- Carries the switchgear inside a steel terminal box, on a machine that turns upside down.
- Datum: the box's centre. The opening is 383 × 183 mm, its corners cut off at 45° by 9.1 mm.
- Box: M6 screws at x = ±179, y = ±80. Nuts hold this part's underside 5.2 mm off the floor.
- Rail for the switchgear: three pillars at y = 28, x = -167, -2 and 163, with M4 studs 6 mm long.
- Earth bar: M4 screws at y = -72, x = -97 and -13.
- Circuit board: four M3 studs, 6 mm long, round (100, -64), 70 × 34 mm apart.
- Load: about 2.5 kg, in any direction.
- It must conduct to earth. The air inside can be damp.
- 10 a year.

The switchgear is mounted on this piece at the bench, and it then has to go in through the box's opening. At 376 × 176 mm it has 3.5 mm of room on each side. Square corners would catch on the opening's cut ones, so they are rounded to 8 mm.

The thickness comes from the threads. In 4 mm of steel an M4 thread has over five turns, so pillars and earth bar need no nuts, which nobody could reach once the plate is in. The 6 mm studs then stand out 2 mm below, inside the 5.2 mm gap. For 2.5 kg on four screws this is ample.

S235 sheet, laser-cut, then tapped M4 and M3, with 6.6 mm holes for the box's screws. Zinc plating stops rust and still conducts, as paint would not.

CAD program (build123d, mm):

```python
"""Chassis plate."""

from build123d import *

CLEAR = {3: 3.4, 4: 4.5, 5: 5.5, 6: 6.6, 8: 9, 10: 11}  # clearance holes
BOX_BOLT_X = 179
BOX_BOLT_Y = 80
CHASSIS_L, CHASSIS_W, CHASSIS_T = 376, 176, 4
DIN_X = -2
DIN_Y = 28
DIN_SCREW_X = 165
BOARD_HOLES = (70, 34)
BOARD_AT = (100, -64)
EARTH_BAR_AT = (-55, -72)
EARTH_BAR_SCREW = 42


def grid(*sizes):
    """The four corners of a rectangle about the origin."""
    return [(i * sizes[0] / 2, j * sizes[1] / 2) for i in (-1, 1) for j in (-1, 1)]


def outline(corners, plane=Plane.XY):
    """A face from corners (x, y) or (x, y, radius)."""
    with BuildSketch(plane) as sketch:
        Polygon(*[c[:2] for c in corners], align=None)
        for corner in corners:
            if len(corner) > 2:
                fillet(sketch.vertices().sort_by_distance(corner[:2])[0], corner[2])
    return sketch.sketch.faces()[0]


def plate(corners, thickness, holes=()):
    """A flat piece from z = 0 up, with through holes (x, y, d)."""
    with BuildPart() as flat:
        extrude(outline(corners), amount=thickness, dir=(0, 0, 1))
        for x, y, d in holes:
            with Locations((x, y, thickness)):
                Hole(d / 2)
    return flat.part


def rectangle(length, width, radius=0):
    return [(x, y, radius) if radius else (x, y) for x, y in [(-length / 2, -width / 2), (length / 2, -width / 2), (length / 2, width / 2), (-length / 2, width / 2)]]


BOX_BOLTS = grid(2 * BOX_BOLT_X, 2 * BOX_BOLT_Y)
BOARD_SCREWS = grid(*BOARD_HOLES)
PILLAR_TAPS = [(DIN_X + k * DIN_SCREW_X, DIN_Y) for k in (-1, 0, 1)]
EARTH_BAR_TAPS = [(EARTH_BAR_AT[0] + s * EARTH_BAR_SCREW, EARTH_BAR_AT[1]) for s in (-1, 1)]
STANDOFF_TAPS = [(BOARD_AT[0] + x, BOARD_AT[1] + y) for x, y in BOARD_SCREWS]

holes = [(x, y, d) for places, d in ((BOX_BOLTS, CLEAR[6]), (PILLAR_TAPS + EARTH_BAR_TAPS, 4), (STANDOFF_TAPS, 3)) for x, y in places]

result = plate(rectangle(CHASSIS_L, CHASSIS_W, 8), CHASSIS_T, holes)
```
